A gearmotor with a vertical shaft locks an autoclave's door. It needs a bracket on the back of the front plate, 96 mm in front of the shaft. All positions are from the shaft, x to the right and y to the rear.

- The plate has M6 threads at x −37 and 43, 33 mm above the top of the eccentric.
- The motor stands above, on four M4 button-head screws, put in from below, at x ±14, y −9 and 31. Its 10 mm shaft reaches 19 mm down into the eccentric, which is 12 mm thick.
- Two limit switches feel the eccentric's rim, with buttons 5.5 mm below their mounting face. One points along x, the other is turned 196 degrees. Each has M3 screws 36.85 mm out and 11.1 mm to one side, and 47.15 mm out and 11.1 mm to the other.

If the lock is blocked, the shaft is pushed sideways with 1.2 kN. 600 a year.

One angle of 5 mm S235 carries motor and switches, so their positions relative to the shaft come from a single part. It is laser-cut, folded once and zinc-plated.

The shelf's underside lies 3 mm above the eccentric, which clears the 2.2 mm heads of the motor's screws by 0.8 mm. The switches hang from it, and their buttons meet the rim 2.5 mm below its top edge. The shelf is 110 mm wide, enough for both switches, and 140 mm deep.

The blocked lock decides the thickness. A push of 1.2 kN at 96 mm puts 1.44 kN on each screw, 80 mm apart. About 27 mm above the shelf, that bends a 55 mm half of the upright to about 170 MPa. In 3 mm sheet it would be over 450 MPa, far beyond yield.

The motor holes are drilled 4.5 mm and the switch holes tapped M3. The shaft passes through a 14 mm hole. The upright's 7 mm holes let the bracket shift slightly to line up with the arm.

CAD program (OpenSCAD, mm):

```openscad
// Motor bracket, drawn where it sits in the autoclave, not from the shaft:
// the shaft's axis is at CRANK, y = 0 is the front face of the front plate,
// and the top of the eccentric is at z = SHELF - 3.

$fn = 96;

BOTTOM = 40;
TOP = 540;
MID = (BOTTOM + TOP) / 2;
PLATE_T = 15;
LEVELS = [MID - 126, MID + 126];
PIVOT = [152, 40];
THROW = 10;
TAIL = 71;
CAM_R = 22;
SHAFT_D = 10;
ARM_SWING = round(2 * atan2(THROW, TAIL));
UNLOCKED = 180 + ARM_SWING;
CRANK = [PIVOT[0] - THROW, PIVOT[1] + TAIL];
SHELF = LEVELS[1] + 27;
SHELF_T = 5;
BEND_R = 6;  // inside radius
MOTOR_HOLES = [for (x = [-14, 14], y = [-9, 31]) [x, y]];
LOBE = CAM_R + THROW;
SWITCH_HOLES = [for (side = [-1, 1]) [LOBE + 10 + side * 5.15, side * 11.1]];
BRACKET_SCREWS = [for (x = [105, 185]) [x, PLATE_T + SHELF_T, SHELF + 30]];
eps = 0.01;

function arc(c, r, from, to, n = 24) =
    [for (i = [0 : n]) let (a = from + (to - from) * i / n) c + r * [cos(a), sin(a)]];

// Sheet with one square bend, drawn in the YZ plane.
module folded(x0, x1) {
    back = PLATE_T;
    front = CRANK[1] + 44;
    top = SHELF + 44;
    bend = [back + SHELF_T + BEND_R, SHELF + SHELF_T + BEND_R];

    translate([x0, 0, 0])
        rotate([90, 0, 90])
            linear_extrude(x1 - x0)
                polygon(concat(
                    [[back, top]],
                    arc(bend, BEND_R + SHELF_T, 180, 270),
                    [[front, SHELF], [front, SHELF + SHELF_T]],
                    arc(bend, BEND_R, 270, 180),
                    [[back + SHELF_T, top]]
                ));
}

// Hole up through the sheet from the origin.
module hole(d) {
    translate([0, 0, -eps])
        cylinder(d = d, h = SHELF_T + 2 * eps);
}

difference() {
    folded(CRANK[0] - 53, CRANK[0] + 57);

    translate([CRANK[0], CRANK[1], SHELF]) {
        hole(SHAFT_D + 4);
        for (p = MOTOR_HOLES)
            translate(p) hole(4.5);
        for (angle = [0, UNLOCKED], p = SWITCH_HOLES)
            rotate(angle) translate(p) hole(3);
    }

    for (p = BRACKET_SCREWS)
        translate(p) rotate([90, 0, 0]) hole(7);
}
```
